Under a robot's shoulder, the two cover halves of the upper arm are notched so that they can be fitted round the arm's bracket. Design the lid that closes the notch.

All positions are from the shoulder's centre:
- The notch is 68 mm wide. It runs from the bracket, 54 mm ahead, to 54 mm behind.
- The shoulder moves close above. Stay below a roof shape whose ridge runs front to back, 56 mm down, and which falls to 71.5 mm down at 70 mm to either side. The covers beside the notch follow this shape.
- The metal arm's top lies 67 mm down. Cables cross under the ridge, with their tops 58 mm down.

It carries nothing, but it is visible and white. It goes on with the rear cover. 120 a year.

There is little height here, and the cables take most of it. A flat lid would have to lie 63.5 mm down to clear the shoulder at the notch's sides, and would run into them. So the lid follows the roof shape.

It is 1.5 mm thick. Under the ridge its lower face is 57.5 mm down, just above the cables. At the sides it is 65 mm down, 2 mm clear of the metal. The fold also stiffens a thin sheet that is held only at its edges.

The lid is 67.2 mm wide, with 0.4 mm to spare at each side. Lid and notch are both printed, each true to about 0.3 mm, and paint on the four edges takes another 0.2 mm: 0.8 mm in all, which is just what the two gaps give. With 0.05 mm at each side, many lids would jam in the front cover's notch. At the rear cover the lid is centred in the notch, and a gap-filling glue takes up the gaps. It is 105.5 mm long and stops 1.5 mm short of the bracket.

It is printed in PA12 powder, painted with the covers, and bonded to the rear one.

The part in CadQuery (millimetres):

```python
"""Arm lid. Closes the notches of the two covers, under the shoulder"""

import cadquery as cq

SHOULDER_HALF = 53

ARM_NOTCH = 34  # half width
LID_GAP = 0.4  # at each side of the lid, for printing and paint


def shoulder_sweep():
    """The room that the shoulder's cone needs above the upper arm."""
    return (
        cq.Workplane("XZ")
        .workplane(offset=-SHOULDER_HALF)
        .polyline([(-70, -71.5), (0, -56), (70, -71.5), (70, 0), (-70, 0)])
        .close()
        .extrude(2 * SHOULDER_HALF - 0.5)
    )


notch = cq.Workplane("XY").box(2 * (ARM_NOTCH - LID_GAP), 2 * SHOULDER_HALF, 100).translate((0, 0, -50))
lid = shoulder_sweep().translate((0, 0, -1.5)).cut(shoulder_sweep()).intersect(notch)

result = lid
```
